A freezer drawer front needs a seal along its top and bottom edges: two pieces a drawer, 200,000 a year.

With the drawer shut, the flat plastic face that carries the seal is parallel to the cabinet's painted steel front and 11.5 mm from it. Take the middle of the strip as datum. At 421 mm to each side it meets the centre line of an upright strip of the same section, at a right angle, and the four must form one airtight frame. Toward the inside of that frame, the cabinet's steel reaches 3 mm past the centre line of the top strip and 13 mm past that of the bottom one.

A flexible magnet strip, 9.8 × 2.9 mm, runs inside and pulls with 20 N a metre. It must be free to find the steel when the drawer front sits a little out of true. Leave 20 mm at most for the foot's width.

Inside is −18 °C; outside is a humid kitchen at up to 32 °C. Expect spilt food, and many openings a day.

With only 20 N a metre to close it, the seal has to be soft. I extrude it in flexible PVC with walls mostly 0.5 mm thick. The section never changes, so extrusion suits it, and PVC welds at the corners.

The section has three jobs. An 18 mm wide foot with a 1 mm base gives a broad flat face for glue. Above it a hollow bellows narrows to a 5 mm neck, which lets the head tilt and move toward the steel. The head has a 10 × 3 mm chamber, so the magnet slides in with 0.1 to 0.2 mm to spare, and only 0.5 mm of PVC parts it from the cabinet.

At the top strip the magnet needs more steel than the cabinet gives it. It reaches 4.9 mm inside the centre line and the steel only 3 mm, so 1.9 mm of its 9.8 mm width hangs past the edge, and the pull there drops to about 16 N a metre. I therefore ask the cabinet's designer to bring the steel's lower edge down by 2 mm there. It then reaches 5 mm past the centre line, as far as the magnet's chamber, and the full width pulls with its 20 N a metre. The strip is drawn for that edge; the model below shows none of the cabinet's steel.

Along the outer edge runs a thin lip. Free, it stands 13 mm high, 1.5 mm more than the gap, so it stays pressed on the steel and keeps moist air from the magnet's edge.

The strip is 842 mm long on its centre line, with both ends mitred at 45 degrees for welding to the uprights.

The part in CadQuery (millimetres):

```python
"""Drawer cross gasket."""

import cadquery as cq

BACK = -13
PANEL = 1.5  # door liner
PANEL_Y = BACK + PANEL
GASKET_X = 421  # centre line
GASKET_H, LIP_H = -PANEL_Y, 13  # the lip is drawn free, into what it presses on
BELLOWS = [(-5.5, GASKET_H), (-5.5, 7), (-2.5, 7), (-2.5, 5.5), (-9, 3.5), (-9, 0), (9, 0)]
BELLOWS_ROOM, MAGNET_ROOM = [(-2, 7), (-2, 5.1), (-8.5, 3.1), (-8.5, 1), (8.5, 1)], [(-5, 8), (5, 8), (5, 11), (-5, 11)]
GASKET = ([*BELLOWS, (9, 3.5), (2.5, 5.5), (2.5, 7), (5.5, 7), (5.5, 8.5), (8.8, LIP_H - 0.4), (8.3, LIP_H), (5.5, 9.6), (5.5, GASKET_H)],
          [[*BELLOWS_ROOM, (8.5, 3.1), (2, 5.1), (2, 7)], MAGNET_ROOM])  # outline and chambers

length = 2 * GASKET_X

section = cq.Workplane("YZ").polyline(GASKET[0]).close()
for chamber in GASKET[1]:
    section = section.polyline(chamber).close()
strip = section.extrude(length, both=True)

# 45 degree mitres, length measured on the centre line
margin = 20
short, long = length / 2 - margin, length / 2 + margin
mitres = (
    cq.Workplane("XY")
    .polyline([(-short, -margin), (short, -margin), (long, margin), (-long, margin)])
    .close()
    .extrude(margin, both=True)
)

result = strip.intersect(mitres)
```
